- Front half of a comb that holds a switchboard's upright copper bars against fault forces and carries four current transformers.
- Datum: x from the cabinet's middle, y rearward from the phase bars' middle.
- The bars already stand when it goes in. Each stack is 101.6 x 25.4 mm: two 6.35 mm leaves, 12.7 mm apart. Phases: x -152.4, 0 and 152.4, y 0. Neutral: x -304.8, y 115.
- The rear half meets it along y 0, and along y 115 left of x -234.8.
- Side rails below have M6 threads at (±435.2, -36.9). The side sheets are 914.4 mm apart.
- Transformer feet take 4.2 mm tapping screws 47 mm ahead of each stack's middle.
- Wiring is tied along the front edge.
- The longest phase bars push sideways with up to 12.6 kN/m x 0.37 m = 4.7 kN, shared by both halves.
- Phases need 50.8 mm over surfaces.
- 1000 a year.

Since the bars are up first, the comb has open notches and slides onto them from the front. It is routed from 12.7 mm GPO-3 sheet, which insulates and bears the load in one piece.

Each notch is 102.2 mm wide, 0.3 mm clear of the bar on each side, and takes in the front leaf. A round cutter can't leave a square corner, so 7 mm reliefs make room for the bars' edges. They lie in the notch's front wall, with their centres 47.6 mm to each side of the stack's middle and 13 mm ahead of it. Set diagonally into the corners, they would cut into the notch's sides and leave only 1.85 mm of the leaf's 6.35 mm edge to bear there: half of the 4.7 kN would press on it with 2350 / (1.85 x 12.7) = 100 MPa. In the front wall they leave the whole edge to bear, with 2350 / (6.35 x 12.7) = 29 MPa. The rear half takes the other 2350 N, so its designer is asked for the same reliefs in its notches' rear walls, 13 mm behind the stack's middle. Ahead of the phases' notches about 40 mm of laminate runs across, and ties the phases together.

The left end reaches back to the neutral, 115 mm behind the phases. The rear edge stays 0.5 mm short of the dividing line, so the two halves don't butt before the bars are seated.

Holes for two rail screws, four transformer screws and five cable ties complete it.

The model, in FreeCAD:

```python
"""Front brace. One of two combs that hold the risers against fault forces and carry the current transformers."""

import FreeCAD as App
import Part
from FreeCAD import Vector

PITCH = 38.1
WIDTH = 24 * PITCH
DEPTH = 16 * PITCH
SIDE_X = WIDTH / 2
MID_Y = DEPTH / 2
CLEAR = 7
SIDE_RAIL_X = SIDE_X - 22  # the line of its holes
SIDE_RAIL_PITCH = 25.4
CHANNEL_L = 896
CHANNEL_EDGE = 14
SEAT_Y, LINE_SUPPORT_Y = (MID_Y + n * SIDE_RAIL_PITCH - CHANNEL_EDGE for n in (0.5, 6))  # front faces of the frame channels that carry the breaker and the neutral
CT_FOOT_Y = 47
BAR_W = 101.6
BAR_T = 6.35
POLE_PITCH = 152.4
POLES, NEUTRAL_X = (-POLE_PITCH, 0, POLE_PITCH), -2 * POLE_PITCH
PHASE_GAPS = [k * POLE_PITCH / 2 for k in (-3, -1, 1, 3)]
INSULATOR_H = 50
BUS_Y = LINE_SUPPORT_Y - INSULATOR_H - 2 * BAR_T
BRACE_T, BRACE_SCREWS = 12.7, [(side * SIDE_RAIL_X, MID_Y + k * SIDE_RAIL_PITCH) for side, k in ((-1, -3), (1, -3), (-1, 4), (1, 0))]
BRACE_SIDE = CT_FOOT_Y + 8
BRACE_TIE_XS = (-330, *PHASE_GAPS)
PLATE_Z = -50.7
BREAKER_Y = SEAT_Y + PLATE_Z
RISER_Y = BREAKER_Y + 2 * BAR_T  # both leaves lie behind the breaker's terminal, so that the breaker comes off forward
RISER_OFFSET = BUS_Y - RISER_Y


def outline(corners, radius, height):
    """An extruded polygon; corners with a true third item are rounded."""
    points = [Vector(x, y, 0) for x, y, _ in corners]
    solid = Part.Face(Part.makePolygon(points + points[:1])).extrude(Vector(0, 0, height))
    middles = [Vector(x, y, height / 2) for x, y, rounded in corners if rounded]
    edges = [e for e in solid.Edges if any(e.CenterOfMass.distanceToPoint(m) < 0.01 for m in middles)]
    return solid.makeFillet(radius, edges)


def holes(points, d):
    """Holes through the brace."""
    return [Part.makeCylinder(d / 2, BRACE_T + 2, Vector(x, y, -1)) for x, y in points]


def grid(xs, ys):
    return [(x, y) for x in xs for y in ys]


def window(x, y):
    """A window for a riser, with relieved corners."""
    w, h = BAR_W + 0.6, 4 * BAR_T + 0.6
    box = Part.makeBox(w, h, BRACE_T + 2, Vector(-w / 2, -h / 2, -1))
    reliefs = holes(grid([-(w - 7) / 2], [-h / 2, h / 2]), 7)  # they spare the sides, where the bar's whole edge bears
    reliefs += [relief.rotated(Vector(0, 0, 0), Vector(0, 0, 1), 180) for relief in reliefs]
    return box.multiFuse(reliefs).translated(Vector(x, y, 0))


way = -1

half, side, jog = CHANNEL_L / 2, BRACE_SIDE, NEUTRAL_X + 70
windows = [*grid(POLES, [0]), (NEUTRAL_X, RISER_OFFSET)]
gap = way * 0.5
part = outline([
    (-half, -side, True),
    (half, -side, True),
    (half, gap, False),
    (jog + gap, gap, True),
    (jog + gap, RISER_OFFSET + gap, True),
    (-half, RISER_OFFSET + gap, False),
], 5, BRACE_T)
for x, y in windows:
    part = part.cut(window(x, y))
part = part.cut(holes([(x, y - RISER_Y) for x, y in BRACE_SCREWS], CLEAR))
part = part.cut(holes([(x, y + way * CT_FOOT_Y) for x, y in windows], 3.3))
part = part.cut(holes(grid(BRACE_TIE_XS, [8 - side]), CLEAR))  # for cable ties

result = part
Part.show(result)
```
